This is the visible front section of a sunglasses temple, between the hinge and a plastic ear piece.

Datum: hinge axis, temple open.

- Hinge knuckle: its foot is 1.9 mm high, reaches 5.75 mm outward, and runs from 4.0 mm behind to 1.4 mm ahead of the axis. It is joined for good and needs locating.
- Front: a plastic brow ends in a flat face 2.5 mm ahead of the axis, and must not be touched.
- Ear piece: begins 34.9 mm behind the axis, centred 6.4 mm outward, 5.8 mm high and 3.6 mm thick. Its socket is 11.4 mm deep, 3.36 x 1.56 mm at the bottom, and widens toward the mouth by 0.5 degrees a side. An M1.2 x 0.25 screw crosses it 4.9 mm behind the mouth.
- Load: 2 N in any direction, 137 mm behind the axis, without lasting bend.
- Opticians bend the part cold to fit.
- Sweat and sun cream; the outer face is ornamental.
- 60,000 a year, half left and half right.

Nickel silver brazes well and can be bent cold. Coining forms blade, ornament and tang together, and 60,000 a year pay for the dies. Top and bottom halves are alike, so the same piece turned over serves the other side. Its edges slope 5 degrees from the middle to leave the dies.

Bare nickel silver tarnishes in sweat and releases nickel, to which many people are allergic. So the arm is plated and lacquered once the knuckle is brazed on, with coats that must keep the release below 0.5 µg/cm² a week, the EU limit. The knuckle's eye is plated but masked from the lacquer, which would jam it in the hinge.

The blade is 1.6 mm thick and tapers from 6.1 mm high in front to 4.2 mm. A seat 0.15 mm deep on the inner face locates the knuckle. Behind it, 2 N × 133 mm = 266 N mm act on about 2.15 mm³, or 125 MPa. The front end stays 0.2 mm clear of the brow, or 0.18 mm once coated.

At the back a collar with three chevrons thickens to 2.66 mm and gives the ear piece a shoulder to meet. Beyond it the tang runs 11 mm, just short of the socket's bottom. Bare, it is about 0.03 mm larger than the socket; the coats add about 0.04 mm. That makes 0.07 mm, a tight press fit, so the ear piece is pushed on warm. The tang has a cross hole for the screw. It is tapped after coating, as the coats would choke so fine a thread; the ear piece keeps the bared metal off the skin. The model shows the arm bare, without its coats, and the hole without its thread.

The model, in CadQuery:

```python
"""Temple arm."""

import cadquery as cq

BRAZE = 0.08  # gap above and below the knuckle's foot in its seat
EAR_SCREW_D = 1.2
KNUCKLE_T = 1.9
KNUCKLE_FOOT, KNUCKLE_R, KNUCKLE_SEAT = (-3.5, 0.9), 0.5, 0.15  # a seat in the arm locates the foot for brazing
ARM_NOSE, ARM_Y, ARM_L, ARM_H, ARM_T, ARM_DRAFT = 2.3, 6.4, 37.2, (4.2, 6.1), 1.6, 5
NOSE_R = 0.4
COLLAR_L, COLLAR_H, COLLAR_T, COLLAR_CHAMFER = 8.4, (5.6, 5.1), (2.66, 2.2), 0.6  # at its back it is as thick as the strip
CHEVRONS, CHEVRON_POINT, CHEVRON_W, CHEVRON_DEPTH = (1.2, 2.2, 4.4), 1.6, 0.5, 0.25
TANG_L, TANG_H, TANG_T, TANG_R, TANG_TAPER = 11, 3.4, 1.6, 0.4, 0.5  # its section at the tip, bare; plating and lacquer add about 0.04
EAR_SCREW_X = -4.9
JOINT = (ARM_NOSE - ARM_L, ARM_Y, 0)


def collar():
    (back, front), (thick, thin) = (h / 2 for h in COLLAR_H), (t / 2 for t in COLLAR_T)
    side = (
        cq.Sketch()
        .polygon([
            (0, back), (0, -back), (COLLAR_L, -front),
            (COLLAR_L - CHEVRON_POINT, 0), (COLLAR_L, front), (0, back),
        ])
        .vertices("<X")
        .chamfer(COLLAR_CHAMFER)
    )
    plan = (
        cq.Workplane("XY")
        .polyline([(0, thick), (0, -thick), (COLLAR_L, -thin), (COLLAR_L, thin)])
        .close()
        .extrude(back, both=True)
    )
    band = (
        cq.Workplane("XZ")
        .placeSketch(side)
        .extrude(thick, both=True, taper=ARM_DRAFT)
        .intersect(plan)
    )
    outside = cq.Plane(
        origin=(0, thick, 0),
        xDir=(COLLAR_L, thin - thick, 0),
        normal=(thick - thin, COLLAR_L, 0),
    )
    vee = [(0, -back), (-CHEVRON_POINT, 0), (0, back)]
    chevron = vee + [(x - CHEVRON_W, z) for x, z in reversed(vee)]
    for x in CHEVRONS:
        band = band.cut(
            cq.Workplane(outside)
            .polyline([(x + dx, z) for dx, z in chevron])
            .close()
            .extrude(CHEVRON_DEPTH, both=True)
        )
    return band


def tang(length):
    section = cq.Sketch().rect(TANG_T, TANG_H).vertices().fillet(TANG_R)
    return (
        cq.Workplane("YZ")
        .workplane(offset=-length)
        .placeSketch(section)
        .extrude(length + 1, taper=-TANG_TAPER)
    )


def make_temple_arm():
    """Alike above and below, so that one coining serves both sides."""
    (back, front), (heel, toe) = (h / 2 for h in ARM_H), KNUCKLE_FOOT
    arm = (
        cq.Workplane("XZ", origin=JOINT)
        .polyline([(0, back), (0, -back), (ARM_L, -front), (ARM_L, front)])
        .close()
        .extrude(ARM_T / 2, both=True, taper=ARM_DRAFT)
        .faces(">Y")
        .edges(">X")
        .fillet(NOSE_R)
    )
    arm = arm.union(collar().translate(JOINT)).union(tang(TANG_L).translate(JOINT))
    seat = cq.Workplane("XY", origin=((heel + toe) / 2, ARM_Y - ARM_T / 2, 0)).box(
        toe - heel + 2 * KNUCKLE_R, 2 * KNUCKLE_SEAT, KNUCKLE_T + 2 * BRAZE
    )
    ear_hole = (
        cq.Workplane("XZ", origin=JOINT)
        .center(EAR_SCREW_X, 0)
        .circle(EAR_SCREW_D / 2)
        .extrude(TANG_T, both=True)
    )
    return arm.cut(seat).cut(ear_hole)


result = make_temple_arm()
```
